It keeps the outer ring of a motor's front ball bearing in its seat. Datum: the bearing's rear face, on the shaft's axis.

- Bearing 30 x 55 x 13; its outer ring's face runs from 47 to 55 mm across and stands 0.15 mm proud of the aluminium hub round it.
- Hub: three M4 threads, 9.2 deep, on a 36 mm radius, evenly spaced, level with the hub's face. Button heads 2.2 mm high.
- Shaft: a turning collar, 36 mm across, behind the bearing.
- A turning ring, 81 mm across, begins 4.8 mm behind the datum. Windings begin at 43.6 mm radius.
- Load: 98 N along the shaft. The seat loosens when warm, so the outer ring must also be kept from turning.
- Up to 110 °C, dry inside.
- 20,000 a year.

A flat ring does this job, and one stroke of a compound die cuts its outline and all four holes. DC01 with 8 microns of zinc is enough in a dry housing.

Thickness is set by the turning ring 4.8 mm behind the bearing. With 1.9 mm of plate and 2.2 mm of screw head, 0.7 mm stays free.

The bore is 47, so the plate covers the outer ring's whole face and clears the 36 mm collar by 5.5 a side. The outside is 83, which leaves 3.2 mm of metal beyond the 4.5 mm screw holes and 2 mm to the windings.

Because the bearing stands 0.15 proud, the screws pull the plate onto the ring before it can touch the hub. That clamping holds the ring when the warm seat lets go; the 98 N is only 33 N a screw.

The part in CadQuery (millimetres):

```python
"""Bearing retainer."""

import cadquery as cq

CLEAR = {2: 2.2, 2.5: 2.9, 3: 3.4, 4: 4.5, 5: 5.5, 6: 6.6}
RETAINER_R = 36
RETAINER_T = 1.9
RETAINER_D = 83
RETAINER_BORE = 47

result = (
    cq.Workplane("XY")
    .circle(RETAINER_D / 2)
    .circle(RETAINER_BORE / 2)
    .extrude(RETAINER_T)
    .cut(
        cq.Workplane("XY")
        .polarArray(RETAINER_R, 0, 360, 3)
        .circle(CLEAR[4] / 2)
        .extrude(RETAINER_T)
    )
)
```
